- Closes the electronics end of a robot joint; comes off for service.
- Datum: the joint's axis, with z = 0 at the centreline of the side neck.
- Housing: barrel 120 mm outside, 5 mm wall. Its rim slants at 24°, crosses the axis at z = 42 and is highest over the neck.
- A foam gasket, 2.5 mm thick, lies on the rim and should be squeezed to 1.7.
- Three pillars with M3 threads end at z = 74.6, evenly spaced on an 82 mm circle. Seen from the cap, the first stands 90° anticlockwise from the neck.
- Inside: a circuit board 92 mm across, top face at z = 58.6, with parts and leads up to about z = 75.
- The screws must end up hidden under a 1 mm stick-on cover.
- Knocks in transport, coolant mist, IP54.
- 1,800 a year.

This is a thin shell with bosses and ribs, needed 1,800 times a year, so I mould it in PC-ABS for its toughness. The mould parts on the slanted rim, which leaves the outside free of a parting line.

From the 120 mm rim the wall, 2.2 mm thick, rises to a rounded-square face 102 mm across at z = 83. The ceiling clears the leads even under the face's shallow dish.

Three bosses land on the pillars at z = 74.6. They stop the cap there, so the gasket's squeeze doesn't depend on how hard someone tightens. Each boss has a 6.2 mm well for an M3 head, with a 2 mm floor. A 1 mm deep bed round the dish takes the stick-on cover.

Eight ribs reach 3 mm past the seam and centre the cap in the barrel with 0.5 mm of play on each side. Their inner edges stay 1.3 mm off the board.

CAD program (CadQuery, mm):

```python
"""Large cap."""

import math
import cadquery as cq

LEAD_IN = 0.5
SEAM_ANGLE = 24
SEAM_SLOPE = math.tan(math.radians(SEAM_ANGLE))
GASKET_GAP = 1.7
CAP_WALL, CAP_EDGE, CAP_BOSS, CAP_WELL, CAP_BOSS_D = 2.2, 3, 8.4, 6.2, 9.2
RIBS, RIB, RIB_TIP, RIB_PLAY, RIB_DRAFT = 8, 1.4, 3, 0.5, 0.01  # their tips centre a cap in its housing
ROUND, SQUARISH = math.sqrt(0.5), 1.2  # fullness of a conic quarter: a circle, and the caps' faces
DISH, DISH_SLOPE, BEZEL = 2.5, 5, 1
PILLAR_ANGLE = 90

D = 120  # barrel and neck
SEAM = 42  # where the cap's slanted seam crosses the axis
TOP = 83
FACE = 102  # the cap's rounded square
DISH_ACROSS = 68
WALL = 5
PILLAR_CIRCLE = 82
BOARD_D = PILLAR_CIRCLE + 10

BEZEL_ACROSS = (FACE - 2 * CAP_EDGE - 1, DISH_ACROSS + 2)
CAP_RIM_Z = SEAM + GASKET_GAP * math.hypot(1, SEAM_SLOPE)

CORNERS = [(1, 0), (1, 1), (0, 1), (-1, 1), (-1, 0), (-1, -1), (0, -1), (1, -1), (1, 0)]
CONIC_STEPS, SPAN_STEPS = 12, 6


def conic(start, corner, end, fullness):
    """A quarter of a circle or rounded square, drawn as a spline."""
    steps = [k / CONIC_STEPS for k in range(CONIC_STEPS + 1)]
    points = []
    for t in steps:
        a, b, c = (1 - t) ** 2, 2 * fullness * t * (1 - t), t ** 2
        points.append((start * a + corner * b + end * c) * (1 / (a + b + c)))
    tangents = [(corner - start) * (2 * fullness), (end - corner) * (2 * fullness)]
    return cq.Edge.makeSpline(points, tangents=tangents, parameters=steps, scale=False)


def section(rows, v):
    """The outline at v, from 0 to 1, along a span of rows (across, z, slope, fullness)."""
    shares = [1 - v, v] if len(rows) == 2 else [(1 - v) ** 2, 2 * v * (1 - v), v ** 2]
    full_shares = [share * row[3] for share, row in zip(shares, rows)]

    def point(corner, weights):
        x = y = z = 0
        for weight, (across, height, slope, _) in zip(weights, rows):
            a = across / 2
            x += weight * a * corner[0]
            y += weight * a * corner[1]
            z += weight * (height + slope * a * corner[0])
        return cq.Vector(x, y, z) * (1 / sum(weights))

    edges = []
    for k in range(0, 8, 2):
        start, corner, end = CORNERS[k:k + 3]
        edges.append(conic(point(start, shares), point(corner, full_shares), point(end, shares), sum(full_shares)))
    return cq.Wire.assembleEdges(edges)


def blended(*spans):
    """A solid along z. Each span runs from its first row (across, z, slope, fullness) to its last, guided by one between."""
    body = None
    for rows in spans:
        steps = 1 if len(rows) == 2 else SPAN_STEPS
        part = cq.Workplane(obj=cq.Solid.makeLoft([section(rows, k / steps) for k in range(steps + 1)]))
        body = part if body is None else body.union(part, clean=False, tol=1e-4)
    return body


def crown(d, z0, across, z1, slope, edge):
    """A barrel's end: from a circle, cut on a slant, to a rounded square with a round edge."""
    brow, face = (across, z1 - edge, 0, SQUARISH), (across - 2 * edge, z1, 0, SQUARISH)
    middle = (d + (across - d) / 4, (z0 + z1 - edge) / 2, slope / 2, ROUND + (SQUARISH - ROUND) / 6)
    return blended(
        [(d, z0, slope, ROUND), middle, brow],
        [brow, (across - edge / 3, z1, 0, SQUARISH), face],
    )


def slanted(*rows):
    return blended([(d, z, SEAM_SLOPE, ROUND) for d, z in rows])


def dish(across, z, depth=DISH):
    """The hollow in a face at z; it runs on above the face."""
    return blended([
        (across + 3, z + depth, 0, SQUARISH),
        (across - 2, z - depth, 0, SQUARISH),
        (across - 2 * DISH_SLOPE, z - depth, 0, SQUARISH),
    ])


def at_pillars(body, profile):
    """Cuts a turned profile of (r, z) at each of the three screws."""
    tool = cq.Workplane("XZ").polyline(profile).close().revolve(360, (0, 0), (0, 1))
    for k in range(3):
        angle = math.radians(PILLAR_ANGLE + 120 * k)
        spot = (PILLAR_CIRCLE / 2 * math.cos(angle), PILLAR_CIRCLE / 2 * math.sin(angle), TOP - CAP_BOSS)
        body = body.cut(tool.translate(spot), clean=False)
    return body


def shape_cap_face(form):
    """The dish, the three screw wells and the bed of the bezel that hides them."""
    form = form.cut(dish(DISH_ACROSS, TOP), clean=False)
    outer, inner = [
        blended([(across, TOP - BEZEL, 0, SQUARISH), (across + way * 0.2, TOP + BEZEL, 0, SQUARISH)])
        for across, way in zip(BEZEL_ACROSS, (1, -1))
    ]
    form = form.cut(outer.cut(inner, clean=False), clean=False)
    return at_pillars(form, [(0, -1), (1.8, -1), (1.8, 2), (CAP_WELL / 2 - 0.15, 2),
                             (CAP_WELL / 2, CAP_BOSS + 1), (0, CAP_BOSS + 1)])


def shape_cap_ceiling(room):
    room = room.cut(dish(DISH_ACROSS + CAP_WALL, TOP - BEZEL - CAP_WALL, DISH - BEZEL), clean=False)
    return at_pillars(room, [(0, 0), (CAP_BOSS_D / 2 - 0.2, 0), (CAP_BOSS_D / 2, CAP_BOSS), (0, CAP_BOSS)])


def leave_ribs(room):
    inner = BOARD_D / 2 + 1.5
    bottom = SEAM - SEAM_SLOPE * D / 2 - 2 * RIB_TIP
    low, high = [2 * RIB_DRAFT * (z - SEAM) for z in (bottom, TOP)]
    rib = (
        cq.Workplane("XY", origin=(inner + 10, 0, bottom))
        .rect(20 + low, RIB + low)
        .workplane(offset=TOP - bottom)
        .rect(20 + high, RIB + high)
        .loft()
    )
    for k in range(RIBS):
        room = room.cut(rib.rotate((0, 0, 0), (0, 0, 1), (180 + 360 * k) / RIBS), clean=False)
    return room


pilot = D - 2 * (WALL + RIB_PLAY)

form = crown(D, CAP_RIM_Z, FACE, TOP, SEAM_SLOPE, CAP_EDGE).union(
    slanted((pilot - LEAD_IN, SEAM - RIB_TIP), (pilot + LEAD_IN, CAP_RIM_Z + 1)), clean=False
)
form = shape_cap_face(form)

room = crown(
    D - 2 * CAP_WALL, CAP_RIM_Z - 1, FACE - 2 * CAP_WALL, TOP - BEZEL - CAP_WALL, SEAM_SLOPE, 1
).union(slanted((pilot + 2, SEAM - RIB_TIP - 1), (pilot + 2, CAP_RIM_Z - 0.5)), clean=False)
room = leave_ribs(shape_cap_ceiling(room))

result = form.cut(room, clean=False)
```
